Distance sensors at the corners of a mobile robot watch for stairs. One bracket design must hold a sensor at all four places.

- Beams: 25 mm square steel tubes across the robot, at front and rear.
- Centre of the sensor's seat, front pair: 17 mm ahead of the beam's front face and 25 mm below its top face. The top face is free and lies 187 mm above the floor.
- Rear pair: 2 mm behind the beam's rear face and 27 mm below its underside. The underside is free.
- Each sensor looks away from the robot, 14° below level. The front pair is turned outwards by 8°, the rear pair by 20°.
- Sensor: 5 g, two ears 1.5 mm thick with 3.2 mm holes 37 mm apart, level with each other.
- A tilt error moves the watched spot, so the angle must stay put.
- Wet floors below. 80 a year.

One bend sets the viewing angle. A flat foot lies on the front beam or under the rear one, and a flange hangs from it, leaning 14° back under the foot. A sensor on its outer face then looks 14° downwards. The outward turn comes from how the foot is placed before welding, so one piece serves all four corners.

From about 162 mm above the floor, the front sensors' line meets it some 650 mm away. One degree less tilt would move the spot by about 50 mm, so there is no adjustment to slip.

The foot is 34 mm long. At the front it bridges the gap and still laps the beam by about 11 mm. The flange is also 34 mm, with the sensor's holes 27 mm from the bend. They are tapped M3 in the 2 mm steel, enough for a 5 g sensor. The width of 49 mm leaves 6 mm beyond each hole's centre.

The part in build123d (millimetres):

```python
"""Drop sensor bracket. Welded on the front beam or under the rear one; its flange hangs down and leans in.
The origin lies at the bend, where the middle planes of foot and flange meet; the foot points to +y, and z is up."""

from build123d import *

Y = Vector(0, 1, 0)
Z = Vector(0, 0, 1)
SIDES = (-1, 1)
SHEET = 2  # thickness
DROP_TILT, DROP_FOOT, DROP_FLANGE, DROP_SEAT, DROP_HOLES = 14, 34, 34, 27, 37


def strip(points, t):
    """The section of a bent strip from the corners of its middle line; the bends have an inner radius of t."""
    line = [Vector(p) for p in points]
    ways = [(b - a).normalized() for a, b in zip(line, line[1:])]
    lefts = [(Z.cross(a) + Z.cross(b)) / (1 + a.dot(b)) for a, b in zip(ways[:1] + ways, ways + ways[-1:])]
    section = Face(Wire.make_polygon([p - n * t / 2 for p, n in zip(line, lefts)] + [p + n * t / 2 for p, n in zip(line, lefts)][::-1]))
    for p, n, a, b in zip(line[1:], lefts[1:], ways, ways[1:]):
        for side in SIDES:
            corner = section.vertices().sort_by_distance(p + n * side * t / 2)[0]
            section = section.fillet_2d(t if side * a.cross(b).Z > 0 else 2 * t, [corner])
    return section


DROP_PLACE = Rot(90 + DROP_TILT, 0, 0) * Pos(0, -DROP_SEAT, SHEET / 2)  # a sensor's seat, from its bracket's bend

tip = -Y.rotate(Axis.Z, DROP_TILT) * DROP_FLANGE
with BuildPart() as bracket:
    with BuildSketch(Plane.YZ):
        add(strip([(DROP_FOOT, 0), (0, 0), (tip.X, tip.Y)], SHEET))
    extrude(amount=DROP_HOLES / 2 + 6, both=True)
    with Locations(DROP_PLACE), GridLocations(DROP_HOLES, 0, 2, 1):
        Hole(3 / 2, 2 * SHEET)

result = bracket.part
```
